A robot's cables rise through the middle of its slewing joint. This fixed pipe keeps them away from the turning gears and the gears' grease. Heights are from its seat on the base.
- Base: 90 bore, 40 deep below the seat; four M6 threads on radius 58, at 45°. No grease may pass here.
- Up to 16 above the seat there is room to radius 80, screw heads included.
- The fixed side of the reducer leaves a 114 bore from 16 to 47; turning gears leave a 94 bore from there to 136.
- A rotary shaft seal for a 90 shaft runs on the pipe from 141 to 153, at 18 rpm.
- The turret's deck lies at 165, with a 96 hole. The mouth must stand at least 50 above it.
- The largest cable plug measures 56 x 45 end-on and has to pass through.
- 3,000 a year.

The shaft seal settles the outside at 90 mm. The plug's diagonal is √(56² + 45²) = 72, so a 78 bore passes it and leaves a 6 mm wall.

I turn the piece from hollow C45 bar. Much of the bar becomes chips round the flange, but a welded flange could pull the seal's track out of true. The flange is 136 across and 8 thick. With M6 heads on it that makes 14, inside the 16 allowed.

Below the flange a spigot of 89.8 enters the base by 14 mm, with a groove for a 3 mm O-ring that keeps the grease out of the base. The mouth stands 240 above the seat, 75 above the deck. Both ends of the bore are rounded to 3 mm, since the cables twist and rub there.

The part in CadQuery (millimetres):

```python
"""Cable pipe."""

import cadquery as cq

FREE = 0.1  # a side, off the spigot
CLEARANCE = {4: 4.5, 5: 5.5, 6: 6.6, 8: 9, 10: 11, 12: 13.5, 16: 17.5, 20: 24}
BASE_TOP = 205
PIPE_R, PIPE_BORE, PIPE_TOP = 45, 39, 450
CORD_GROOVE = 4
CORD_SEAT = 2.4

EDGE = 0.5  # lead-in chamfer
PIPE_Z, PIPE_FLANGE, PIPE_RING_Z = BASE_TOP + 5, 8, -8
SPIGOT_R = PIPE_R - FREE
TOP = PIPE_TOP - PIPE_Z

CABLE_PIPE = [
    (PIPE_BORE, -14),
    (SPIGOT_R - EDGE, -14),
    (SPIGOT_R, -14 + EDGE),
    (SPIGOT_R, PIPE_RING_Z - CORD_GROOVE / 2),
    (PIPE_R - CORD_SEAT, PIPE_RING_Z - CORD_GROOVE / 2),
    (PIPE_R - CORD_SEAT, PIPE_RING_Z + CORD_GROOVE / 2),
    (SPIGOT_R, PIPE_RING_Z + CORD_GROOVE / 2),
    (SPIGOT_R, 0),
    (68 - EDGE, 0),
    (68, EDGE),
    (68, PIPE_FLANGE - EDGE),
    (68 - EDGE, PIPE_FLANGE),
    (PIPE_R, PIPE_FLANGE),
    (PIPE_R, TOP - 2),
    (PIPE_R - 2, TOP),
    (PIPE_BORE, TOP),
]

result = (
    cq.Workplane("XZ")
    .polyline(CABLE_PIPE)
    .close()
    .revolve(360, (0, 0), (0, 1))
    # both mouths of the bore
    .edges("%CIRCLE")
    .edges(cq.selectors.RadiusNthSelector(0))
    .fillet(3)
    # flange screws
    .copyWorkplane(cq.Workplane("XY", origin=(0, 0, PIPE_FLANGE)))
    .polarArray(58, 45, 360, 4)
    .hole(CLEARANCE[6], PIPE_FLANGE)
)
```
